This panel carries a car charger's socket on the housing's right side. Datum: socket axis at the panel's outer face; x toward the wall, y up, z outward, mm.

- Housing bay: x up to 58.3, y −141.3 to 73.3, land at z −21, in a side that lies at z −3.7 to −4.9. It is open in front, where the panel runs on over the lid's frame, cut back to z −3.7, as far as the cover's edge. That edge is an S-curve: x −70.5 down to y −88.5, then sloping to x −14.5 at y −216, its knees rounded to 100. Its gasket is 3 thick, 4 wide, centred on x −61.5/56, y −76/69. Screws 3.5 from behind: (−55,62.5), (44,62.5), (−45,−87), (44,−87), (−12,−130), (44,−130), (−53.5,−10).
- Flap x ±48, y −38.8/66.8, 2.5 thick, flush, on a 3 mm pin at x 47.4, z −6.5, with a spring wound round the pin. The flap's hook, x −45 to −42, y 24.3 to 35.1, reaches back to z −30. Plug neck 56.
- Release button: x −58 to −49, y −6 to 30, pressed 5.5. Its wedge, x −55 to −52, y 8 to 14.5, and two snap legs, x −55.5 to −51.5 near y −3 and 27, pass back through a 1.5 mm silicone seal. The wedge lifts a latch bar behind the panel, x −49 to −39.8, y −56 to 15.8.
- Socket casing behind: flange at z −21, screws 2.9 at (−53.5,50), (−53.5,−57), (44,40), (46,−57). Its open box, x ±37, y −68 to 61, with a side pocket to x −48.3 at y 23.7 to 35.7 for the flap's hook, ends at z −14.4 under 2 mm foam, and rain in it must drain. Two shutter springs, 11.8 across, lie in the box at x 0, z −33, against its upper and lower ends.

Load: 750 N outward through the flange. IP54; 20,000 a year.

Two gaskets at different depths and a flush flap decide this shape. I mould it in PC-ABS V0 with a recess 10 mm deep for the flap and a 57 mm opening for the plug's neck.

A rib about 2.3 mm wide runs round the back and ends 2 mm off the land, so it presses the 3 mm gasket by a third. The screw bosses reach the land itself and act as stops. The recess's back is the land for the socket's foam, squeezed from 2 to 1.4 mm.

Water leaves the box through a closed duct, 20 × 4 mm, moulded into the panel and running down past both gaskets. A flat slide cores it. The hinge holes are 3.1 mm, cored in line by one pin.

A scallop beside the flap's upper edge lets a finger under it. The 750 N would load the seven screws with about 107 N each if they shared it evenly, but it pulls on the socket's axis, 46 mm above their middle. With the panel taken as stiff, the screw at (44,62.5) carries the most, about 235 N.

The part in FreeCAD (millimetres):

```python
"""Socket panel."""

import math

import FreeCAD as App
import Part
from FreeCAD import Vector

HEIGHT = 480
DEPTH = 170
WALL, DRAFT, PLAY = 3, 0.6, 0.3
SEAM, SWEEP, KNEES, KNEE_R = 138.5, 56, (198.5, 71), 100  # the S-curve where cover and frame meet
BAND = 19
DIAPHRAGM = 1.5
SIDE = Vector(165, 287, 68)
PANEL_X, PANEL_Y, PANEL_STEP = (-90, 58), (-141, 73), -3.5
RECESS_X, RECESS_Y, RECESS_Z = (-49, 54), (-39.5, 67.5), -10
BACK, SHELF = RECESS_Z - WALL, -21  # back of the recess; level of the bosses' ends
SCALLOP_AT, SCALLOP_R = (-10.5, 46), 26
SEAL_X, SEAL_Y = (-61.5, 56), (-76, 69)  # middle line of the panel gasket
JAMB_SCREW = (-53.5, -10)
PANEL_SCREWS = [(-55, 62.5), (44, 62.5), (-45, -87), (44, -87), (-12, -130), (44, -130), JAMB_SCREW]
CASING_SCREWS = [(-53.5, 50), (-53.5, -57), (44, 40), (46, -57)]
DRAIN_X, DRAIN_Z = (4, 24), (-10.5, -6.5)  # duct from the shutter box, out past both gaskets
FLAP_Y = (-38.8, 66.8)
HINGE_X, HINGE_Z, PIN_D, PIN_Y = 47.4, -6.5, 3, (-45, 73)
COIL_PITCH = 1.5
COILS = 60
LEG_RISE = 15
LEG_R = 2.2
LUG, COIL_L = 4, (COILS + LEG_RISE / 360) * COIL_PITCH
COIL_Y = FLAP_Y[1] - LUG - LEG_R - 0.1 - COIL_L
BUTTON_X = (-58, -49)
BUTTON_Y = (-6, 30)
WEDGE_X = (-55, -52)
WEDGE_Y = (8, 14.5)
LEG_X = (-55.5, -51.5)
LEG_Y = (-3.5, 27.5)
POCKET_X, POCKET_Y = (-48.3, -41.2), (23.7, 35.7)  # room for the hook's swing
WELL_RIM = -39
OPENING = 57
SHUTTER_L = 32.5
SHUTTER_TRAVEL = 32
MEET_Y = -3.5
BOX_X = 37
BOX_HALF = SHUTTER_L + SHUTTER_TRAVEL
BOX_Y = (MEET_Y - BOX_HALF, MEET_Y + BOX_HALF)
SHUTTER_SPRING_D = 11.8
BAR_X = (-49, -39.8)
BAR_Y = (-56, 15.8)


def about(size, middle=0):
    return middle - size / 2, middle + size / 2


def grown(span, by):
    return span[0] - by, span[1] + by


def oblong(xs, ys, r=0):
    """Outlines are counterclockwise lists of corners (x, y, radius)."""
    return [(xs[0], ys[0], r), (xs[1], ys[0], r), (xs[1], ys[1], r), (xs[0], ys[1], r)]


def inset(outline, by):
    """The outline with all its sides moved inward."""
    corners = []
    for i, (x, y, r) in enumerate(outline):
        before, after = outline[i - 1], outline[(i + 1) % len(outline)]
        u = Vector(x - before[0], y - before[1], 0).normalize()
        v = Vector(after[0] - x, after[1] - y, 0).normalize()
        turn = u.cross(v).z
        shift = (v - u) * (by / turn)
        if r:
            r -= by if turn > 0 else -by
        corners.append((x + shift.x, y + shift.y, r))
    return corners


def outline_wire(outline, z):
    edges = []
    first = last = None
    for i, (x, y, r) in enumerate(outline):
        before, after = outline[i - 1], outline[(i + 1) % len(outline)]
        corner = start = end = Vector(x, y, z)
        if r:
            u = Vector(before[0] - x, before[1] - y, 0).normalize()
            v = Vector(after[0] - x, after[1] - y, 0).normalize()
            half = u.getAngle(v) / 2
            start = corner + u * (r / math.tan(half))
            end = corner + v * (r / math.tan(half))
            middle = corner + (u + v).normalize() * (r / math.sin(half) - r)
        if last is None:
            first = start
        else:
            edges.append(Part.LineSegment(last, start).toShape())
        if r:
            edges.append(Part.Arc(start, middle, end).toShape())
        last = end
    edges.append(Part.LineSegment(last, first).toShape())
    return Part.Wire(edges)


def prism(outline, zs, draft=DRAFT):
    """The outline at the first level, narrowing toward the second."""
    narrowing = abs(zs[1] - zs[0]) * math.tan(math.radians(draft))
    ends = [outline_wire(outline, zs[0]), outline_wire(inset(outline, narrowing), zs[1])]
    return Part.makeLoft(ends, True, True)


def block(xs, ys, zs, r=0, draft=DRAFT):
    return prism(oblong(xs, ys, r), zs, draft)


def pegs(places, d, zs, draft=DRAFT):
    """Round bosses or holes, d across at the first level."""
    length = abs(zs[1] - zs[0])
    end_r = d / 2 - length * math.tan(math.radians(draft))
    direction = Vector(0, 0, 1 if zs[1] > zs[0] else -1)
    return [Part.makeCone(d / 2, end_r, length, Vector(x, y, zs[0]), direction) for x, y in places]


def s_curve(back):
    """Side view of all that lies more than this far behind the seam."""
    rise = back * math.tan(math.atan(SWEEP / (KNEES[0] - KNEES[1])) / 2) - SIDE.y
    x = SIDE.z - SEAM + back
    return [
        (x, HEIGHT, 0),
        (x, KNEES[0] + rise, KNEE_R - back),
        (x + SWEEP, KNEES[1] + rise, KNEE_R + back),
        (x + SWEEP, -HEIGHT, 0),
        (DEPTH, -HEIGHT, 0),
        (DEPTH, HEIGHT, 0),
    ]


def hinge_bore(d, ys):
    return Part.makeCylinder(d / 2, ys[1] - ys[0], Vector(HINGE_X, ys[0], HINGE_Z), Vector(0, 1, 0))


def panel_outline():
    return [
        (PANEL_X[0], PANEL_Y[0], 0),
        (PANEL_X[1], PANEL_Y[0], 7),
        (PANEL_X[1], PANEL_Y[1], 3),
        (PANEL_X[0], PANEL_Y[1], 0),
    ]


def drain():
    duct = block(DRAIN_X, DRAIN_Z, (-BOX_Y[0] - 2, 30 - PANEL_Y[0]), draft=-DRAFT)
    return duct.rotated(Vector(0, 0, 0), Vector(1, 0, 0), 90)


def joined(shape, parts):
    for part in parts:
        shape = shape.fuse(part).removeSplitter()
    return shape


under = PANEL_STEP - WALL

# presses the panel gasket
rib = block(grown(SEAL_X, 1.4), grown(SEAL_Y, 1.4), (PANEL_STEP, SHELF + 2), 4)
rib = rib.cut(block(grown(SEAL_X, -1.1), grown(SEAL_Y, -1.1), (SHELF + 2, PANEL_STEP), 2))

panel = prism(panel_outline(), (PANEL_STEP, 0)).fuse(prism(panel_outline(), (PANEL_STEP, under)))
panel = panel.cut(prism(s_curve(BAND - 2), (0, PANEL_STEP), 35))  # the frame's band runs on across it
panel = panel.common(prism(s_curve(PLAY), (PANEL_STEP, 0)).fuse(prism(s_curve(BAND - WALL), (PANEL_STEP, under))))
panel = joined(panel, [
    block((BUTTON_X[0], PANEL_X[1] - 0.1), (RECESS_Y[0] - 6, PANEL_Y[1] - 0.1), (PANEL_STEP, 0), 3, 25),
    *pegs([SCALLOP_AT], 2 * SCALLOP_R + 7, (PANEL_STEP, 0), 35),
])
panel = panel.cut(block(grown(PANEL_X, 1), (RECESS_Y[0] - 4, PANEL_Y[1] + 1), (under, PANEL_STEP - 0.8)))
panel = joined(panel, [
    rib,
    block(grown(RECESS_X, 2.5), grown(RECESS_Y, 2.2), (PANEL_STEP, BACK), 4),
    block((SEAL_X[0], BUTTON_X[1]), grown(BUTTON_Y, 3), (PANEL_STEP, BACK)),
    block(about(2 * BOX_X + 6), (BOX_Y[0] - 3, RECESS_Y[0]), (PANEL_STEP, BACK), 2),  # land for the socket gasket
    block(grown(DRAIN_X, 2), (SEAL_Y[0], BOX_Y[0]), (PANEL_STEP, BACK)),
])
for xs in ((-BOX_X + 0.7, -29), (-26.5, -1.5), (1.5, 26.5), (29, BOX_X - 0.7)):
    panel = panel.cut(block(xs, (BOX_Y[0] + 0.5, RECESS_Y[0] - 2.2), (BACK, under)))
panel = panel.cut(drain())

# tabs keep the shutters' springs in their seats
tabs = [block(about(3), about(2, y), (BACK, WELL_RIM + SHUTTER_SPRING_D + PLAY)) for y in grown(BOX_Y, -1.6)]
panel = joined(panel, tabs)
panel = joined(panel, [block(about(7, HINGE_X), (PIN_Y[0] - 2, RECESS_Y[0]), (PANEL_STEP, RECESS_Z))])
panel = joined(panel, pegs(PANEL_SCREWS + CASING_SCREWS, 8, (PANEL_STEP, SHELF)))
# guides of the latch
panel = joined(panel, [
    block((BAR_X[0] - 2, BAR_X[0] - 0.1), ys, (PANEL_STEP, SHELF + PLAY))
    for ys in ((BAR_Y[0], -40), (-20, WEDGE_Y[0] - 1))
])

panel = panel.cut(block(RECESS_X, RECESS_Y, (0, RECESS_Z), 0.5))
panel = panel.cut(block((BUTTON_X[0] - 0.5, RECESS_X[0] + 2), grown(BUTTON_Y, 0.25), (0, RECESS_Z), 1.5))
panel = panel.cut(block(grown(BUTTON_X, -0.7), BUTTON_Y, (RECESS_Z, RECESS_Z - DIAPHRAGM), 1))  # for the button's seal
# the flap spring's leg stands on this
panel = joined(panel, [block((HINGE_X + 4, RECESS_X[1] + 1), about(1.8, COIL_Y - 1.8), (RECESS_Z - 1, RECESS_Z + 1.8))])
panel = panel.cut(pegs([SCALLOP_AT], 2 * SCALLOP_R, (0, -6), 35)[0])  # finger scallop
panel = panel.cut(pegs([(0, 0)], OPENING, (RECESS_Z, BACK))[0])
panel = panel.cut(block(POCKET_X, POCKET_Y, (RECESS_Z, BACK), 0.5))  # the hook's slot opens inside the socket gasket
for xs, ys in ((WEDGE_X, WEDGE_Y), *[(LEG_X, about(1.8, y)) for y in grown(LEG_Y, -0.8)]):
    panel = panel.cut(block(grown(xs, PLAY), grown(ys, PLAY), (RECESS_Z, BACK)))
for x, y in PANEL_SCREWS + CASING_SCREWS:
    floor = under + 0.5 if y < RECESS_Y[0] else PANEL_STEP + 1 if x < RECESS_X[0] else BACK + 1.2
    panel = panel.cut(pegs([(x, y)], 2.9 if (x, y) in PANEL_SCREWS else 2.4, (SHELF, floor))[0])
panel = panel.cut(hinge_bore(PIN_D + 0.1, grown(PIN_Y, 0.1)))

result = panel.removeSplitter()
Part.show(result)
```
